A lawn roller's scraper can be screwed between two 25 mm round frame tubes in either of two places, and at one of them each tube stands 5.7 mm further out, which this part makes up. There it sits on an M6 screw between the tube and a 12 mm stud whose end is hollowed to fit that tube, and must keep the stud from turning; at the other place it waits on the same screw outside the tube, under a 12 mm washer. The screw clamps it with about 4 kN, it is used in the wet, and 20,000 are needed a year.

To pass the keying on, one face is hollow and seats on the tube, and the other is crowned so that the stud's hollow end seats on it. Both have a 12.5 mm radius, offset by 5.7 mm, so the thickness along the screw is 5.7 mm everywhere.

The outside is 12 mm, matching stud and washer, with a 6.6 mm hole for the screw. That leaves 79 mm², and 4 kN gives about 51 MPa between tube and stud. Under the flat washer only the crest bears, which is to be tested.

Cut from bar, it would need two curved cuts in line with each other. Pressed from steel powder and sintered, both faces and the hole come from the tool in one stroke, with no undercut. At 20,000 a year that pays for the tool. The pores are sealed before zinc plating, so that no plating liquid stays inside and starts rust.

The part in OpenSCAD (millimetres):

```openscad
// Scraper spacer. Hollow on one face and crowned on the other, so it passes the key on between tube and stud.

$fn = 96;

TUBE_D = 25;
TOE_IN = 4.5;
TOE = tan(TOE_IN);
SCRAPER_Y = 258;
SCRAPING_Y = 185;
STUD_D = 12;
M6_HOLE = 6.6;
SPACER_L = round((SCRAPER_Y - SCRAPING_Y) * TOE * 10) / 10;  // each tube stands so much further out at SCRAPING_Y

// A round blank with a hole along its axis.
module ring(outside, bore, length) {
    linear_extrude(length)
        difference() {
            circle(d = outside);
            circle(d = bore);
        }
}

module tube() {
    rotate([90, 0, 0])
        cylinder(d = TUBE_D, h = TUBE_D, center = true);
}

module spacer() {
    difference() {
        intersection() {
            ring(STUD_D, M6_HOLE, TUBE_D);
            translate([0, 0, SPACER_L]) tube();
        }
        tube();
    }
}

spacer();
```
